This flap closes the front of a mower's cutting chamber: tall grass must push through it, and stones must not fly out. It hangs on a steel bar 580 wide with eleven M6 threads in a level row at 52 pitch, and a strip 26 high clamps it along that row. From the row, the bar reaches 25 up, the blades' edges run 79 below and the side skirts end 85 below. Linkage rods swing past both ends, 295.5 from the middle, and the tips of their pins pass at 292.2. Expect wet grass, sun, grit and stumps. Yearly need: 400.

A rigid plate would flatten the grass before the blades reach it, so the flap is 5 mm rubber. It is cut on a steel-rule die, which makes the outline and all eleven holes in one stroke.

It hangs 85 mm below the screws, level with the skirts and 6 mm below the blades' edges. Above the row it reaches 22 mm, so the strip's whole height grips rubber and the bar still backs it. At 582 wide it covers the bar from end to end and leaves 4.5 mm to the rods and 1.2 mm to their pins on each side. The holes are 6.6 mm, easy for M6 screws in a sheet that stretches as it is hung. The corners have a 3 mm radius.

The part in FreeCAD (millimetres):

```python
"""Front curtain."""

import FreeCAD as App
import Part
from FreeCAD import Vector

CURTAIN_T, CURTAIN_W, CURTAIN_H, CURTAIN_ABOVE = 5, 582, 107, 22  # as low as the skirts; the side rods swing past its ends
CURTAIN_SCREWS = 11
CURTAIN_PITCH = 52
width = CURTAIN_W
height = CURTAIN_H
screws = CURTAIN_SCREWS

flap = Part.makeBox(width, height, CURTAIN_T, Vector(-width / 2, CURTAIN_ABOVE - height, 0))
corners = [e for e in flap.Edges if abs(e.CenterOfMass.z - CURTAIN_T / 2) < 1e-6]
flap = flap.makeFillet(3, corners)

holes = [
    Part.makeCylinder(3.3, CURTAIN_T + 2, Vector((i - (screws - 1) / 2) * CURTAIN_PITCH, 0, -1))
    for i in range(screws)
]
flap = flap.cut(holes)

result = flap
Part.show(result)
```
